Two shaft ends face each other 730 mm apart inside a robot's forearm, and a tube must carry 11 N m between them at 4,400 rpm. Each end has a male spline of module 0.5 and 44 teeth, 20 mm long, with an 8 mm neck behind it. From the rear shaft's end face, a 30 × 37 × 4 ball bearing supports the tube at 751 to 755 mm. A second, thinner shaft turns inside on two bearings of 21 mm outside diameter, at 345 and 675 mm, which must slide in from the end. The forearm's passage narrows to 35 mm just behind the support bearing. The front shaft is pushed in blind when the wrist is fitted, and 800 tubes a year are wanted.

Whirling matters more than strength here. A steel tube of 30 mm outside and 21 inside, 784 mm long, whirls at (π/2) × 5,170 × 0.00916 / 0.784² = 121 Hz, or 7,260 rpm; the shaft it carries lowers that to about 6,400, still clear of 4,400.

I turn it from C45 and hone the bore to 21.02 mm, so the inner bearings slide in. The same bore is the splines' inner diameter, so one straight hole serves both. The splines are cut from each end, behind a plain mouth of 23.3 mm, 7 mm deep, which centres the shaft before the teeth meet. The teeth run 0.3 mm further than the shaft reaches, so neither shaft runs into the end of its spline. On their own, the gaps between them, 23.2 mm across, would end dead against the 21.02 mm bore, where a shaping tool has no room to run out. So each spline has a groove behind it, 23.6 mm in diameter and 3 mm wide, from 27.3 to 30.3 mm from the tube's end; the inner bearings, 4 mm wide, still slide across it. The last 10 mm of the outside is 29.95 mm, so the support bearing slides on and is bonded. The groove would let the tube slip 3.3 mm too far onto the rear shaft, so its front end is set 2 mm beyond the bearing before the bond cures.

The model, in CadQuery:

```python
"""J5 drive tube, along z with its front end up. The rear shaft's end face lies at z = 365."""

import math
import cadquery as cq

FOREARM_LENGTH = 1295
RUN_PLAY = 0.05                         # off a shaft that runs
SPLINE_MODULE, HOB_RUN_OUT = 0.5, 8     # involute splines, centred on their flanks
LARGE_SPLINE = 44                       # teeth
WRIST_FACE = -170
FOREARM_END = FOREARM_LENGTH + WRIST_FACE
STEADY_X = FOREARM_END - 9
PRESSURE_ANGLE = math.radians(20)


def polar(r, angle):
    return r * math.cos(math.radians(angle)), r * math.sin(math.radians(angle))


def half_tooth(module, teeth, r):
    """Half the angle that an involute tooth fills at a radius."""
    base = module * teeth / 2 * math.cos(PRESSURE_ANGLE)
    slope = math.acos(min(base / r, 1))
    return math.degrees(math.pi / (2 * teeth) + math.tan(PRESSURE_ANGLE) - PRESSURE_ANGLE - math.tan(slope) + slope)


def spline_outline(teeth):
    """The outline that is cut into a hub's bore."""
    radii = [SPLINE_MODULE * (teeth / 2 + height) for height in (-1.1, -0.3, 0.4, 1.2)]
    flank = [(r, half_tooth(SPLINE_MODULE, teeth, r)) for r in radii]
    return [polar(r, 360 * k / teeth + side * half) for k in range(teeth) for side in (-1, 1) for r, half in flank[::-side]]


J5_ENGAGED = 20
PINION_TAIL = -200
J5_STUB_END = 365
TUBE_MOUTH, TUBE_END_PLAY = HOB_RUN_OUT - 1, 0.3            # a plain mouth leads each stub in before the teeth meet
RELIEF_D, RELIEF_WIDTH = 23.6, 3                            # the groove behind a tube's teeth, where the shaping tool runs out
J5_TUBE = (J5_STUB_END - J5_ENGAGED - TUBE_MOUTH, FOREARM_LENGTH + PINION_TAIL + J5_ENGAGED + TUBE_MOUTH)

TUBE_D = 30
TIPS = SPLINE_MODULE * (LARGE_SPLINE + 2)
HUB = SPLINE_MODULE * (LARGE_SPLINE - 2) + 0.02
MOUTH_D = TIPS + 0.3
DEPTH = TUBE_MOUTH + J5_ENGAGED + TUBE_END_PLAY + RELIEF_WIDTH / 2         # the tool stops halfway across the groove

z0, z1 = J5_TUBE
profile = [
    (TUBE_D / 2, z0),
    (TUBE_D / 2, STEADY_X - 4),
    ((TUBE_D - RUN_PLAY) / 2, STEADY_X - 4),
    ((TUBE_D - RUN_PLAY) / 2, z1),
    (MOUTH_D / 2, z1),
    (MOUTH_D / 2, z1 - TUBE_MOUTH),
    (HUB / 2, z1 - TUBE_MOUTH),
    (HUB / 2, z0 + TUBE_MOUTH),
    (MOUTH_D / 2, z0 + TUBE_MOUTH),
    (MOUTH_D / 2, z0),
]
tube = (
    cq.Workplane("XZ")
    .polyline(profile).close()
    .revolve(360, (0, 0, 0), (0, 1, 0))
    .faces("<Z or >Z").edges().chamfer(0.5)
)

for start in (z0, z1 - DEPTH):
    teeth = cq.Workplane("XY", origin=(0, 0, start)).polyline(spline_outline(LARGE_SPLINE)).close().extrude(DEPTH)
    tube = tube.cut(teeth)

for middle in (z0 + DEPTH, z1 - DEPTH):
    relief = cq.Workplane("XY", origin=(0, 0, middle - RELIEF_WIDTH / 2)).circle(RELIEF_D / 2).extrude(RELIEF_WIDTH)
    tube = tube.cut(relief)

result = tube
```
